- Holds and shields a drone's 6.4 kg battery, which slides in from behind. 150 a year.
- Datum: shelf top, centre line, the pack's front face.
- Pack: 159 wide, 217 long, 98 high, on a 1 mm slide; its front upright corners are bevelled 9 mm.
- M3 screws into the shelf: 93 mm each side, at 36, 59, 152 and 175 mm back.
- A flat door closes the rear, its inner face 220.5 mm back; captive M3 screws 91 mm each side, 52 mm up.
- A clip for the battery leads sits on the right side, 183.5 mm back and 47 mm up; M3.
- Room: 104 mm high; leg fittings come to 85 mm from centre near the top.
- Load: the pack pushing forward at 3 g, 188 N.
- Spray; the pack needs air.

The shelf carries the pack's weight, so the housing only guides and stops it. A hood folded from one 1.5 mm sheet of 5052-H32 does that without welds or tooling, and this alloy bends well. It is laser cut, brushed, folded and anodised.

Outside it is 164 mm wide and 102 mm high. That gives the pack 1 mm a side and 1.5 mm above, and clears the leg fittings by about 3 mm. Nose and sides fold down from the roof. The nose has a 45 degree facet at each side, which follows the pack's bevels about 5 mm off; the bevels lead the pack in from behind.

The nose stops the pack and also lets air in, through 42 slanted slots of 17 x 3.5 mm. A foam pad on the door presses the pack forward, and if its flat front lay against the nose, it would cover every slot. So the nose's inner face stands 5 mm ahead of the pack, for which the shelf has room. Four hard rubber pads, 6 mm wide, 15 mm high and 5 mm thick, are glued inside its corners after anodising, beside the slots, at 5 to 20 and 80 to 95 mm up. They stop the pack, and air passes between them to the gaps above and beside it. The nose hangs from the roof and can give at its free lower edge; the upper two pads then bear up to the whole 188 N on 180 mm2, about 1 N/mm2, which hard rubber takes.

An 18 mm foot along each side takes four of the shelf screws. At the rear, 16 mm tabs fold outward and carry clinch nuts for the door, so the opening stays full width.

The part in build123d (millimetres):

```python
"""Battery housing. A folded hood with slanted vents in its nose; the pack slides in from behind.
The origin lies on the shelf's top and the centre line, 125.5 behind the pack's front face; +y points to the rear."""

import math
from build123d import *

WALL_CLIP_AT = (58, 47)
GEAR_Y = -20  # middle of the legs, and so of the shelf screws
LEG_SPAN = 116
LEG_YS = (GEAR_Y - LEG_SPAN / 2, GEAR_Y + LEG_SPAN / 2)
SEAT_X = 93
SEAT_BOLT = 11.5
CASE, CASE_FRONT, CASE_REAR, CASE_CHAMFER = (164, 102), -132, 95, 9  # battery housing: width and height; its nose stands 5 off the pack, which rests on four rubber pads glued inside the nose's corners
CASE_FOOT, CASE_TAB, CASE_TAB_Z, FACET_L = 18, 16, (10, 92), 12
VENT_SLOTS, VENT_SLOT = [(x + 7 * (row % 2), 14 + 12 * row) for row in range(7) for x in range(-56, 51, 21)], (17, 3.5, -33)  # length, width, slant
DOOR_SCREWS = [(x, 52) for x in (-91, 91)]
SHEET = 1.5
BEND_R = 1.5
CLEAR = {3: 3.4, 4: 4.5, 5: 5.5, 6: 6.6, 8: 9}
CLINCH = {3: (4.2, 6.3, 1.5), 4: (5.4, 7.9, 2)}  # self-clinching nuts: hole, head, height
BASE = (Align.CENTER, Align.CENTER, Align.MIN)
CUT = Mode.SUBTRACT
sin, cos, tan = (lambda a, f=f: f(math.radians(a)) for f in (math.sin, math.cos, math.tan))


def rod(d, a, b, mode=Mode.ADD):
    """A cylinder from point a to point b."""
    way = Vector(b) - Vector(a)
    with Locations(Plane(a, z_dir=way)):
        Cylinder(d / 2, way.length, align=BASE, mode=mode)


def hole(d, a, b):
    rod(d, a, b, CUT)


def holes(d, spots, z0, z1):
    with Locations(*[(x, y, min(z0, z1)) for x, y in spots]):
        Cylinder(d / 2, abs(z1 - z0), align=BASE, mode=CUT)


def outline(corners, plane=Plane.XY):
    """A sketch through corners (u, v) or (u, v, radius)."""
    with BuildSketch(plane) as s:
        Polygon(*[c[:2] for c in corners], align=None)
        for u, v, r in (c for c in corners if len(c) > 2 and c[2]):
            fillet(s.vertices().sort_by_distance((u, v, 0))[0], r)
    return s.sketch


def both(half):
    """Corners of the +u half, completed by their mirror images."""
    return half + [(-c[0], *c[1:]) for c in half[::-1]]


def folded(path, plane, span):
    """A strip of sheet along an outer path of right angles; the metal lies to its left."""
    inner, outer = [], []
    for k, (u, v) in enumerate(path):
        ways = [(Vector(b) - Vector(a)).normalized() for a, b in (path[max(k - 1, 0):max(k - 1, 0) + 2], path[min(k, len(path) - 2):][:2])]
        turn = ways[0].cross(ways[1]).Z
        left = Vector(-ways[0].Y, ways[0].X) + Vector(-ways[1].Y, ways[1].X) * abs(turn)
        outer.append((u, v, abs(turn) * (BEND_R + SHEET * (turn > 0))))
        inner.append((u + left.X * SHEET, v + left.Y * SHEET, abs(turn) * (BEND_R + SHEET * (turn < 0))))
    extrude(outline(outer + inner[::-1], plane.offset(span[0])), span[1] - span[0])


SEATS = [(x, y) for x in (-SEAT_X, SEAT_X) for y in LEG_YS]
SEAT_SCREWS = [(x, y + v) for x, y in SEATS for v in (-SEAT_BOLT, SEAT_BOLT)]
SIDE_YS, FOOT_YS, BEND_OUT = (CASE_FRONT + CASE_CHAMFER + 1, CASE_REAR - SHEET - BEND_R), (LEG_YS[0] - 19, LEG_YS[1] + 19), SHEET + BEND_R
NOSE_X, FACET_Z = CASE[0] / 2 - CASE_CHAMFER, (BEND_OUT, CASE[1] - 2 * BEND_OUT)
NOSE_FLAT = NOSE_X - BEND_OUT * tan(22.5)
ROOF_CORNERS = both([(NOSE_FLAT, CASE_FRONT + BEND_OUT), (NOSE_FLAT, CASE_FRONT + BEND_OUT + 1), (CASE[0] / 2 - BEND_OUT - 1, SIDE_YS[0]), (CASE[0] / 2 - BEND_OUT, SIDE_YS[0]), (CASE[0] / 2 - BEND_OUT, SIDE_YS[1])])

w, h, t = CASE[0] / 2, CASE[1], SHEET
facet = Vector(NOSE_X, CASE_FRONT) + Vector(cos(45), sin(45)) * FACET_L
with BuildPart() as p:
    folded([(w, BEND_OUT), (w, h), (0, h)], Plane.XZ, (-SIDE_YS[1], -SIDE_YS[0]))
    folded([(w + CASE_FOOT, t), (w, t), (w, 2 * BEND_OUT)], Plane.XZ, (-FOOT_YS[1], -FOOT_YS[0]))
    folded([(w, SIDE_YS[1] - 1), (w, CASE_REAR - t), (w + CASE_TAB, CASE_REAR - t)], Plane.XY, CASE_TAB_Z)
    extrude(outline([(0, CASE_FRONT), (NOSE_X, CASE_FRONT, BEND_OUT), (facet.X, facet.Y), (facet.X - t * sin(45), facet.Y + t * cos(45)), (NOSE_X - t * tan(22.5), CASE_FRONT + t, BEND_R),
                     (0, CASE_FRONT + t)], Plane.XY.offset(FACET_Z[0])), FACET_Z[1] - FACET_Z[0])
    mirror(about=Plane.YZ)
    folded([(SIDE_YS[0], h), (CASE_FRONT, h), (CASE_FRONT, FACET_Z[0])], Plane.YZ, (-NOSE_FLAT, NOSE_FLAT))
    extrude(outline(ROOF_CORNERS, Plane.XY.offset(h - t)), t)
    with BuildSketch(Plane.XZ.offset(-CASE_FRONT)):
        with Locations(*VENT_SLOTS):
            SlotOverall(*VENT_SLOT)
    extrude(amount=-t, mode=CUT)
    holes(CLEAR[3], SEAT_SCREWS, 0, t)
    for x, z in DOOR_SCREWS:
        hole(CLINCH[3][0], (x, CASE_REAR - t, z), (x, CASE_REAR, z))
    hole(CLINCH[3][0], (w - t, *WALL_CLIP_AT), (w, *WALL_CLIP_AT))

result = p.part
```
